Under the screw cap of a brake fluid reservoir we need something that seals the rim and still lets the tank breathe as its level falls. Fluid must not splash out on a rough road, and damp air should stay out as far as possible, because DOT 4 takes up water.

Take the top of the filler neck as zero. The neck is 27.4 mm inside and 32 mm outside. The cap's flat roof comes down to 1.2 mm above it, and the cap's bore there is 34.1 mm. The cap has a vent groove across its roof and down its thread. Its thread ridge narrows the way in to 32.7 mm, and the part should stay in the cap when this is taken off. Up to 5 mm of depth is free inside the neck. One per car, 100,000 a year.

Gasket and breather are one EPDM moulding. The rim is 1.5 mm thick in a 1.2 mm space, a squeeze of 20%. At 34.5 mm across it is snug in the cap's bore and wider than the way past the thread, so it is pushed in once and stays with the cap.

The middle is a dish, 24.4 mm across and 4 mm deep, with 1.5 mm of room all round inside the neck. Its floor is only 1 mm thick and has a 6 mm knife cut. The cut stays shut against splashes and opens when the falling level leaves the tank below the outside pressure. Air then comes in by the cap's vent groove, which ends over the dish.

The corners of the dish are rounded so that its floor can flex, and the shape leaves a simple two-part mould. The cut is made afterwards.

The part in CadQuery (millimetres):

```python
"""Cap seal. A gasket with a dished diaphragm, which keeps fluid in and damp air out; its knife-cut slit opens only to a difference of pressure."""

import cadquery as cq

FILLER_BORE_R = 13.7
CAP_SEAL_D = 34.5
CAP_SEAL_T = 1.5
CAP_SEAL_DISH = 4
CAP_SEAL_SLIT = 6


def outline(*corners):
    """The face within corners (x, y) or (x, y, fillet)."""
    points = [c[:2] for c in corners]
    face = cq.Sketch().polygon(points + points[:1])
    for c in corners:
        if len(c) > 2:
            corner = cq.selectors.NearestToPointSelector((c[0], c[1], 0))
            face = face.reset().vertices(corner).fillet(c[2])
    return face.reset()


slit = True

rim, dish = CAP_SEAL_D / 2, FILLER_BORE_R - 1.5
profile = outline(
    (rim, 0),
    (rim, CAP_SEAL_T),
    (dish - 0.6, CAP_SEAL_T, 1),
    (dish - 2, 1 - CAP_SEAL_DISH, 1),
    (0, 1 - CAP_SEAL_DISH),
    (0, -CAP_SEAL_DISH),
    (dish - 1.2, -CAP_SEAL_DISH, 2),
    (dish, 0, 0.5),
)
seal = cq.Workplane("XZ").placeSketch(profile).revolve(360, (0, 0, 0), (0, 1, 0))
if slit:
    seal = seal.cut(cq.Workplane("XY").box(CAP_SEAL_SLIT, 0.05, 3 * CAP_SEAL_DISH))

result = seal
```
